Two level beams, 330 mm apart between centres, carry a 125 kg picking robot that shakes them about twice a second. Each is welded between side rails whose inner faces are 1,340 mm apart, and mounting plates are welded underneath. Measured from mid-length, and across from the beam's centre line toward the robot's axis, the robot's screws lie below one beam at (180, -11) and (208, 5) mm. Below the other beam, turned end for end, they lie at (-20, -6) and (8, -22) mm. An 8 mm hexagon key must reach them from above. The first beam also holds a camera on its inner side, at mid-height and 610 mm from mid-length, toward the same end as its robot screws. Two M5 screws hold it, 70 mm apart on a line tilted by 26 degrees, the one nearer the beam's end lower. Yearly need: 50.

The beam must be stiff rather than strong. A 90 x 90 x 6 mm tube in S355, taken as simply supported with half the robot (613 N) at its middle, sags 613 x 1,340³ / (48 x 210,000 x 2.3 million) = 0.06 mm. That corresponds to about 60 Hz, far above the shaking. A 60 x 60 x 6 tube would sag nearly four times as much.

The ends are sawn square to 1,340 mm. For the keys, 12 mm holes go through top and bottom walls at all four places, so one piece serves both positions; each beam uses two of its four ways. The camera's M5 threads are likewise in both beams, and the 6 mm wall carries them without nuts.

All holes belong to this one tube, so a jig sets them before welding. The beam is coated with the frame.

The part in CadQuery (millimetres):

```python
"""Robot beam."""

import math
import cadquery as cq

WIDTH = 1520
RAIL = (90, 90, 6, 10)
BEAM_Y = 165
BEAM_LENGTH = WIDTH - 2 * RAIL[0]
KEY_HOLE = 12
CAMERA_X, CAMERA_PITCH, CAMERA_LEAN = 610, 70, 26  # the camera's two threads: their middle from mid-length, their distance apart, and the tilt of their line in degrees
ARM_WAYS = (300, 60, 180)
SHOULDER_R = 200
CASE_BOLTS = [(x, z) for x in (-42, 42) for z in (68, 100)]
BOTH = (-1, 1)


def polar(r, angle):
    return r * math.cos(math.radians(angle)), r * math.sin(math.radians(angle))


def turn(x, y, angle):
    c, s = polar(1, angle)
    return x * c - y * s, x * s + y * c


CAMERA_HOLES = [polar(s * CAMERA_PITCH / 2, -CAMERA_LEAN) for s in BOTH]
CASE_BOLTS_IN_CELL = [turn(SHOULDER_R - x, z, a) for a in ARM_WAYS for x, z in CASE_BOLTS]
KEY_HOLES = [(side * x, side * y + BEAM_Y) for x, y in CASE_BOLTS_IN_CELL for side in BOTH if abs(side * y + BEAM_Y) < RAIL[0] / 2]

width, height, wall, corner = RAIL
length = BEAM_LENGTH

bore = (
    cq.Workplane("XY")
    .box(length, width - 2 * wall, height - 2 * wall)
    .edges("|X")
    .fillet(corner - wall)
)
camera_threads = (
    cq.Workplane("XZ", origin=(CAMERA_X, width / 2, 0))
    .pushPoints(CAMERA_HOLES)
    .circle(5 / 2)
    .extrude(wall)
)

tube = (
    cq.Workplane("XY")
    .box(length, width, height)
    .edges("|X")
    .fillet(corner)
    .cut(bore)
    .cut(camera_threads)
    .faces(">Z")
    .workplane(origin=(0, 0, 0))
    .pushPoints(KEY_HOLES)
    .hole(KEY_HOLE)
)

result = tube
```
